Background: the front motor pods of a drone each carry a radio aerial on top, which needs a weatherproof housing that radio passes through.

Positions are in mm from the motor's axis, X outward along the arm, Z up from the pod's flat top.

- The aerial is a strip 8 wide, 51 tall and 0.8 thick. It stands on the pod at X 26, facing along the arm.
- The pod's top is 33 wide up to X 16 and narrows to 14 at X 32.5. A clamp cap covers it inboard of X 3.
- The arm tube is 24 across, its axis level with the top, and ends at X 2. Wires come out of it there, up to 10 above the top.
- The cap's outer screws, M3 at X -4, Y ±17, can hold the housing down; the cap leaves 3.2 of height there.
- It may stand up to 90 high.
- Wind, rain and sun. 40,000 a year.

Radio decides the material: unfilled polycarbonate lets it through, where a carbon filling would not. It must be a UV-stabilised grade, as plain polycarbonate turns brittle in the sun. The piece is a hollow post with 1.6 mm walls, open at the bottom and closed at 76 mm.

Its foot covers the pod's top from X 3 to 32.5. From there it narrows to 14 mm wide at the crown. The taper lets it slide off a plain core in a straight-pull mould, and the tip side stays nearly upright because the strip stands there. At the strip's upper end about 1 mm remains on each side.

Two ears, 3 mm thick, reach back to the clamp's outer screws. They fit under the cap, so the post needs no screws of its own. The cap stays 0.2 mm clear of them, though: it keeps the post on but does not press it down, and a dry foot would let rain in. Neutral-cure silicone under the foot and ears, and between post and cap, takes up the play and seals the seams. An arch 18 mm wide and 10 mm high in the rear wall lets the wires in from the tube.

The model, in CadQuery:

```python
"""Aerial post."""

import cadquery as cq

SIDES = (1, -1)
M3_CLEAR = 3.4
POD_SCREW_XS = (-22, -4)
POD_SCREW_Y = 17
COLUMN_D = 8.4
POST_X = 3
EAR_T = 3
POST_ROWS = [(0, 3, 16.5, 32.5, 7), (17, 3.3, 15, 32.2, 6.6), (32, 4, 11.5, 31.9, 6), (40, 8, 10, 31.7, 5.6), (76, 13, 7, 31, 4.4)]


def along_arm(half):
    """A half and its mirror image, as one anticlockwise outline that is symmetric about X."""
    return [*[(x, -y) for x, y in half], *reversed(half)]


def inset(points, by):
    """An anticlockwise outline with each side moved inward."""
    moved = []
    for before, corner, after in zip([points[-1], *points], points, [*points[1:], points[0]]):
        a, b = [cq.Vector(p[1] - q[1], q[0] - p[0]).normalized() for p, q in ((before, corner), (corner, after))]
        shift = (a + b) * (by / (1 + a.dot(b)))
        moved.append((corner[0] + shift.x, corner[1] + shift.y))
    return moved


def post_section(z, rear, half, tip, tip_half, by=0):
    points = inset(along_arm([(rear, half), (rear + 0.44 * (tip - rear), half), (tip, tip_half)]), by)
    section = cq.Sketch().polygon([*points, points[0]]).vertices().fillet(4 - by)
    return section.moved(cq.Location(cq.Vector(0, 0, z)))


def post_body(wall):
    *lower, top = POST_ROWS
    sections = [*[post_section(*row, wall) for row in lower], post_section(top[0] - wall, *top[1:], wall)]
    return cq.Workplane("XY").placeSketch(*sections).loft(ruled=True)


# ears under the pod's outer screws, and the arch for the wires
x = POD_SCREW_XS[1]
screws = [(x, side * POD_SCREW_Y) for side in SIDES]
columns = cq.Workplane("XY").pushPoints(screws).circle(COLUMN_D / 2).extrude(EAR_T)
webs = cq.Workplane("XY").pushPoints([(x + 6, side * 14.4) for side in SIDES]).rect(12, 4.2).extrude(EAR_T)
holes = cq.Workplane("XY").pushPoints(screws).circle(M3_CLEAR / 2).extrude(EAR_T)
arch = cq.Workplane("XY", origin=(POST_X + 1, 0, 0)).rect(9, 18).extrude(10, taper=6)

result = (
    post_body(0)
    .union(columns)
    .union(webs)
    .cut(holes)
    .cut(post_body(1.6))
    .cut(arch)
)
```
